- A servo's lead leaves its bottom cap through a notch. This part closes the notch against splashes and keeps the lead from being bent sharply or pulled out.
- Datum: the cap's outer face, at the middle of the notch.
- Notch: 6.2 wide, 2.6 high, through a wall 1.25 thick. Its top is open, and a silicone gasket is pressed over it at assembly.
- That gasket has no seat of its own across the notch and could slip inward.
- Lead: three bonded round cores side by side, each 1.5 across, through the middle.
- Room: 2 mm outside the wall; inside, 1.2 mm along the lead and 0.8 above the notch.
- Oil and fuel may reach it.
- 20,000 a year.

Oil and fuel point to NBR, pressed round a sliding blade that forms the way for the lead.

The neck is 6.12 x 2.52, just under the notch, so it goes in easily. Only a bead round its middle, 0.4 wide and 0.15 high, is squeezed. A neck oversize all along would push the gasket up.

A flange on each side of the wall takes a pull or a push on the lead. The inner one is 0.9 thick and rises 0.6 above the notch, behind the gasket, which it keeps on its seat. The outer one is a snout 1.5 long that tapers and covers the notch's edges.

The way follows the three cores. It has their own size in the neck, and is 0.2 tighter in the snout, where the rubber is free to stretch and grip. Glue on the lead does the rest.

The model, in OpenSCAD:

```openscad
// Grommet. Drawn free, and glued on the lead, which runs along x. The origin lies in the cap's outer face.

$fn = 96;
eps = 0.01;

WALL = 1.2;
CAP_TOP = 4.3;
SPIGOT_PLAY = 0.1;
GASKET_SINK = 0.5;
GASKET_FLOOR = CAP_TOP - GASKET_SINK;

// grommet
WIRE_D = 1.5;
NOTCH_W = 6.2;
FLANGE_W = 8.4;
FLANGE_T = 0.9;
FLANGE_LIP = 0.6;
SNOUT_L = 1.5;
NECK_PLAY = 0.08;
BEAD_W = 0.4;
BEAD_H = 0.15;
LEAD_GRIP = 0.2;

module rounded_rectangle(w, h, r) {
    offset(r = r) offset(delta = -r) square([w, h], center = true);
}

// Hugs each of the three cores, and is open between them.
module lead_section(core_d) {
    for (i = [-1:1])
        translate([i * WIRE_D, 0]) circle(d = core_d);
    square([2 * WIRE_D, WIRE_D / 3], center = true);
}

// The lead's own size in the neck, and tight in the snout, which is free to stretch.
module lead_way(reach) {
    linear_extrude(reach) lead_section(WIRE_D);
    translate([0, 0, -reach])
        linear_extrude(reach + eps) lead_section(WIRE_D - LEAD_GRIP);
}

// A rectangular plate, rounded along the rims of both faces, with sharp corners.
module bead(w, h, t, r) {
    intersection() {
        rotate([90, 0, 0])
            linear_extrude(h + 1, center = true) rounded_rectangle(w, t, r);
        rotate([90, 0, 90])
            linear_extrude(w + 1, center = true) rounded_rectangle(h, t, r);
    }
}

// Narrows by the taper angle from z = 0 down to z = -l.
module snout(w, h, l, r, taper) {
    hull()
        for (x = [-1, 1], y = [-1, 1])
            translate([x * (w / 2 - r), y * (h / 2 - r), -l])
                cylinder(h = l, r1 = r - l * tan(taper), r2 = r);
}

// Only the bead is squeezed: with it the neck fills 100% of the notch, with nothing to spare. The inner flange rises behind the gasket and keeps it on its seat.
neck_l = WALL + SPIGOT_PLAY / 2;
notch_h = GASKET_FLOOR - WALL;
neck_w = NOTCH_W - NECK_PLAY;
neck_h = notch_h - NECK_PLAY;

module grommet() {
    rotate([90, 0, 90])
        difference() {
            union() {
                translate([0, 0, neck_l / 2])
                    bead(neck_w + 2 * BEAD_H, neck_h + 2 * BEAD_H, BEAD_W, BEAD_H - 0.01);
                translate([0, 0, -eps])
                    linear_extrude(neck_l + 2 * eps)
                        square([neck_w, neck_h], center = true);
                translate([0, FLANGE_LIP / 2, neck_l])
                    linear_extrude(FLANGE_T)
                        rounded_rectangle(FLANGE_W, notch_h + FLANGE_LIP, 0.5);
                snout(FLANGE_W, notch_h + 2 * FLANGE_LIP + 0.4, SNOUT_L, 0.8, 15);
            }
            lead_way(5);
        }
}

grommet();
```
